Where the lead leaves a splash-proof servo, something must seal it, keep it from kinking and take a tug by hand without loading the solder joints inside. The lead is three bonded wires side by side, each 1.45 mm across, at 1.4 mm pitch. Measured from its centre line, it passes a notch 5.1 mm wide in a 1.65 mm thick plastic wall, with the floor 1.45 mm below and an open top; a 0.5 mm sealing cord crosses the notch 1.53 mm above, and an aluminium wall, whose inner face lies 1.4 mm in from the plastic's outside, starts 1.9 mm above. It is laid in from the open side before the case is closed, and 100,000 are used a year.

Sealing and bending both ask for a soft part, so it is moulded in TPE, with a side core for the wires' way.

The neck is 5.4 x 3.2 mm. The notch squeezes it by 0.15 mm a side, and its top stands 0.07 mm into the sealing cord's path, so the cord closes the gap above it. The three bores are 1.3 mm, which grips each wire by 10%; a flared mouth at the tip lets the lead be pushed in.

Inside the wall is a flange 8.2 mm wide, 5.5 mm high and 2 mm thick. It is wider than the notch and rises 1.5 mm behind the aluminium, so a pull on the lead seats it against the plastic wall, and then the aluminium, instead of drawing it out. The lead itself is held only by the bores' grip, so the tug it takes is to be tested.

Outside, a block 4.6 mm long tapers from 6.8 x 3.7 to 6.1 x 3.1 mm, so it is softest at the tip and spreads the bend.

The part in FreeCAD (millimetres):

```python
"""Strain relief. Along x, from the outside of the bottom cover's end wall."""

import math

import FreeCAD as App
import Part
from FreeCAD import Vector

LEAD_IN = 0.3
BLEND_R = 0.3
RUNNING_PLAY = 0.05
PILOT_PLAY = 0.05
BOTTOM_L = 40.4
HOLLOW_L = 37.1
LEAD_PITCH = 1.4
RELIEF_L, RELIEF_FOOT, RELIEF_TIP, RELIEF_R = 4.6, (6.8, 3.7), (6.1, 3.1), 0.6  # width and height at each end
NECK_W, NECK_H, FLANGE_W, FLANGE_T, FLANGE_ZS = 5.4, 3.2, 8.2, 2, (-2.1, 3.4)  # the flange rises 1.5 behind the aluminium
RELIEF_BORE = 1.3
FLANGE_X = PILOT_PLAY - HOLLOW_L / 2


def rounded_rectangle(x, width, height, radius, z=0):
    """A wire across x, centred on y = 0 and the given z."""
    edges = []
    corners = ((1, 1, 0), (-1, 1, 90), (-1, -1, 180), (1, -1, 270))
    last = None
    first = None
    for sy, sz, start in corners:
        cy = sy * (width / 2 - radius)
        cz = z + sz * (height / 2 - radius)
        a, b, c = [
            Vector(x, cy + radius * math.cos(math.radians(t)), cz + radius * math.sin(math.radians(t)))
            for t in (start, start + 45, start + 90)
        ]
        if last is None:
            first = a
        else:
            edges.append(Part.LineSegment(last, a).toShape())
        edges.append(Part.Arc(a, b, c).toShape())
        last = c
    edges.append(Part.LineSegment(last, first).toShape())
    return Part.Wire(edges)


def lead_section(x):
    """The way for the three bonded wires, side by side."""
    r = RELIEF_BORE / 2
    h = RELIEF_BORE / 6
    d = math.sqrt(r**2 - h**2)
    p = LEAD_PITCH

    def arc(*points):
        return Part.Arc(*[Vector(x, y, z) for y, z in points]).toShape()

    def line(*points):
        return Part.LineSegment(*[Vector(x, y, z) for y, z in points]).toShape()

    return Part.Face(Part.Wire([
        arc((p - d, h), (p + r, 0), (p - d, -h)),
        line((p - d, -h), (d, -h)),
        arc((d, -h), (0, -r), (-d, -h)),
        line((-d, -h), (d - p, -h)),
        arc((d - p, -h), (-p - r, 0), (d - p, h)),
        line((d - p, h), (-d, h)),
        arc((-d, h), (0, r), (d, h)),
        line((d, h), (p - d, h)),
    ]))


def lead_way():
    """The way through the strain relief, with a flared mouth at its tip, into which the lead is pushed."""
    bore = lead_section(-RELIEF_L).extrude(Vector(RELIEF_L + BOTTOM_L / 2 + FLANGE_X + FLANGE_T, 0, 0))

    x0, x1 = -RELIEF_L, 2 * LEAD_IN - RELIEF_L
    r1 = (RELIEF_BORE + RUNNING_PLAY) / 2
    r0 = r1 + 2 * LEAD_IN * math.tan(math.radians(20))
    y = LEAD_PITCH
    middle = Part.Face(Part.makePolygon([
        Vector(x0, -y, -r0), Vector(x1, -y, -r1), Vector(x1, -y, r1), Vector(x0, -y, r0), Vector(x0, -y, -r0),
    ])).extrude(Vector(0, 2 * y, 0))
    ends = []
    for side in (-1, 1):
        half = Part.Face(Part.makePolygon([
            Vector(x0, side * y, 0), Vector(x1, side * y, 0), Vector(x1, side * y, r1),
            Vector(x0, side * y, r0), Vector(x0, side * y, 0),
        ]))
        ends.append(half.revolve(Vector(0, side * y, 0), Vector(-side, 0, 0), 180))
    mouth = middle.multiFuse(ends).removeSplitter()
    return bore.fuse(mouth).removeSplitter()


wall = BOTTOM_L / 2 + FLANGE_X
relief = Part.makeLoft(
    [rounded_rectangle(x, *size, RELIEF_R) for x, size in ((0, RELIEF_FOOT), (-RELIEF_L, RELIEF_TIP))],
    True,
    True,
)
relief = relief.makeFillet(BLEND_R, [e for e in relief.Edges if e.CenterOfMass.x < -RELIEF_L + 0.01])
neck = Part.makeBox(wall, NECK_W, NECK_H, Vector(0, -NECK_W / 2, -NECK_H / 2))
# takes a pull on the lead
flange = Part.Face(
    rounded_rectangle(wall, FLANGE_W, FLANGE_ZS[1] - FLANGE_ZS[0], RELIEF_R, sum(FLANGE_ZS) / 2)
).extrude(Vector(FLANGE_T, 0, 0))
relief = relief.multiFuse([neck, flange]).removeSplitter()
relief = relief.cut(lead_way())

result = relief
Part.show(result)
```
